A robot carries a yoke that reaches over a panel. This leg hangs from the yoke's far end and holds one of two ultrasonic heads that must stay in line.

Datum: the axis of the level cross tube, 158.75 mm in diameter, on which the leg is welded at right angles.

- Foot plate for the head: its upper face lies 1,404 mm below the datum, and the jet 1,478 mm.
- A 76.2 mm strut is welded to the leg at 45°, its axis meeting the leg's 414 mm below the datum.
- The head weighs about 3 kg.
- Held level by the robot, the leg may sag 0.3 mm at the jet by its own bending.
- It must survive a 500 N knock at the jet.
- Weight counts at this distance from the wrist. Water runs over it.
- An 8 mm hole in the cross tube vents it.
- 20 a year.

Stiffness for its weight decides this part, so I look for a wide, thin tube: 152.4 mm with a 4.762 mm wall, in 6061-T6. That is nearly as wide as the cross tube, so the joint is about as stiff as the tubes.

Its second moment is 6.0 million mm⁴ and it weighs about 8 kg. Held level over a free length of 1.4 m, its own 80 N bend it by 0.07 mm and the head's 30 N by another 0.07 mm. That is half of what is allowed. The knock gives 500 × 1,400 / 79,000 = 9 MPa.

The tube is sawn 1,369 mm long and a saddle for the cross tube is milled into its upper end, 0.1 mm larger in radius so that it seats in the welding jig. The saw cut ends short of the saddle's points, which would be too thin to weld. The lower end stays square for the foot plate.

CAD program (CadQuery, mm):

```python
"""Outer leg, upright along z. The datum, the cross tube's axis, runs along x at z = 516."""

import math
import cadquery as cq

CROSS_D = 158.75
CROSS_Z = 516
YOKE_WALL = 4.762
LEGS = {"inner": (148, 139.7), "outer": (848, 152.4)}  # place and diameter
LEG_END = -888
COPE_GAP = 0.1


def leg_top(d):
    """Where a leg is sawn off, short of the points of its cope."""
    return CROSS_Z - math.sqrt((CROSS_D / 2) ** 2 - (d / 2 - YOKE_WALL) ** 2)


def leg(d):
    cope = (
        cq.Workplane("YZ", origin=(0, 0, CROSS_Z))
        .circle(CROSS_D / 2 + COPE_GAP)
        .extrude(d, both=True)
    )
    return (
        cq.Workplane("XY", origin=(0, 0, LEG_END))
        .circle(d / 2)
        .circle(d / 2 - YOKE_WALL)
        .extrude(leg_top(d) - LEG_END)
        .cut(cope)
    )


result = leg(LEGS["outer"][1])
```
